Users read a pipette's set volume from three number drums inside the handle. This part covers the opening in front of them.

- Datum: the handle's axis and the middle of the opening.
- The opening is 6.1 mm wide and 23.5 mm high. Round it is a recess of 7.9 x 25.8 mm, whose flat floor lies 12 mm from the axis.
- The handle's skin has a radius of 13.2 mm here. Stand no more than 0.5 mm above it.
- The handle's inner wall lies 11.12 mm from the axis at the opening's top end and 11.36 mm at its bottom end.
- The counter behind reaches out to 7.7 mm from the axis.
- The digits must be readable through it.
- It is fitted from outside, after the counter is in place, and must not come off when wiped with 70% ethanol.
- Yearly need: 20,000.

The digits have to be read through the part and it has to snap in, so it is moulded in clear PC, which is tough enough to bend.

The pane is 7.8 x 25.7 mm, 0.05 mm clear of the recess all round. It overlaps the floor by 0.85 mm at the sides and 1.1 mm at the ends, so it rests on a ledge without a gap. Its face is crowned, 1.25 mm thick in the middle and 0.85 mm at the edges, to go with the round handle.

A hook 3 mm wide at each end catches 0.35 mm behind the handle's wall. The hooks reach only about 2 mm below the pane, too short to bend much themselves, so the whole pane bows to let them in. The handle's wall is thicker at the top end, so the upper hook catches 0.93 mm below the pane and the lower one 0.69 mm. Each has about 0.05 mm of play at its middle and none at its sides, where the round wall is thicker.

CAD program (build123d, mm):

```python
"""Window. Lies flat on the recess's floor (Z = 0, 12 mm from the handle's axis), its crowned face up, its upper end toward +Y and the middle of the opening at the origin. It bows to let a hook at each end snap behind the handle's wall and draw it onto the ledge that runs all round."""

from math import radians, tan
from build123d import *

DRAFT = 0.6
handle_z = 149
handle_r = 13.2
handle_wall = 1.5
window_z = 44
window_h = 23.5
pane_w = 7.9
pane_h = 25.8
pane_y, pane_t, pane_edge, window_hook_w, window_barb = 12, 1.25, 0.85, 3, 0.4


def lean(height):
    """What the draft adds to a diameter over this height."""
    return 2 * height * tan(radians(DRAFT))


def bore_r(z):
    return handle_r - handle_wall - lean(z - handle_z) / 2


side, end = pane_w / 2 - 0.05, window_h / 2 - 0.05
with BuildPart() as window:
    with BuildSketch(Plane.XZ):
        with BuildLine():
            crown = ThreePointArc((-side, pane_edge), (0, pane_t), (side, pane_edge))
            Polyline(crown @ 1, (side, 0), (-side, 0), crown @ 0)
        make_face()
    extrude(amount=pane_h / 2 - 0.05, both=True)
    with BuildSketch(Plane.YZ):
        for way in (1, -1):
            catch = pane_y - bore_r(handle_z + window_z + way * end) + 0.05
            corners = [(end - 1, 0), (end - 1, -catch - 1.2), (end, -catch - 1.2), (end + window_barb, -catch - 0.2), (end + window_barb, -catch), (end, -catch), (end, 0)]
            Polygon(*[(way * y, z) for y, z in corners[::way]], align=None)
    extrude(amount=window_hook_w / 2, both=True)

result = window.part
```
